In our contactor's magnet, the flux has to pass from a steel plate into a sliding plunger. The part wanted here carries it across and guides the plunger.

Take the plate's rear face as zero. The plate is 3 mm thick and has a 12 mm hole. A plastic deck lies 1.0 mm behind it. In front of the plate the coil former begins, with a bore of 12.2 mm. The fixed core's rim is 13.1 mm forward.

The plunger is 9.86 mm thick before its low-friction coat, which takes up part of the play. At rest its full thickness runs from 5.5 mm behind zero to 10.1 mm in front, and it moves 2.8 mm forward. It must slide freely, though the magnet also pulls it sideways; that side pull is still to be measured. The coil's copper reaches 145 °C. Quantity: 300,000 a year.

The plate alone would face the plunger over 3 mm. A steel bush 8.9 mm long raises the facing area from 94 to π × 10 × 8.9 = 280 mm², so the flux crosses the play more easily. It also gives the plunger a longer guide. The bush ends 5.1 mm short of the core, so that little flux skips the plunger.

The bore is 10 mm, which leaves 0.14 mm of play before coating. Only the 3 mm seat in the plate is tight: it is knurled and 12.06 mm across. The shank in front is 11.8 mm and slips through the hole. Pressing can still close the bore, so a 10 mm ball is driven through afterwards to size it.

A flange, 14 mm wide and 0.9 mm thick, sets the depth and fits the 1.0 mm in front of the deck.

The blank is cold headed from low-carbon steel, pierced, annealed, reamed and nickel plated.

The part in FreeCAD (millimetres):

```python
"""Pole bush. Z runs forward, and the plate's rear face lies at Z = 25.2."""

import FreeCAD as App
import Part
from FreeCAD import Vector

IRON = 3
PLATE = 25.2
CORE_D = 12
BORE = 10
BUSH_D = 11.8
BUSH_TOP = 33.2
BUSH_FLANGE = 14
BUSH_RIM = 0.9
BUSH_BODY = [
    (BUSH_FLANGE / 2, PLATE - BUSH_RIM),
    (BUSH_FLANGE / 2, PLATE),
    (CORE_D / 2 + 0.03, PLATE),
    (CORE_D / 2 + 0.03, PLATE + IRON),
    (BUSH_D / 2, PLATE + IRON + 0.3),
    (BUSH_D / 2, BUSH_TOP),
]
profile = BUSH_BODY + [(BORE / 2, BUSH_TOP), (BORE / 2, PLATE - BUSH_RIM)]

points = [Vector(r, 0, z) for r, z in profile]
face = Part.Face(Part.makePolygon(points + [points[0]]))
piece = face.revolve(Vector(0, 0, 0), Vector(0, 0, 1), 360)

result = piece
Part.show(result)
```
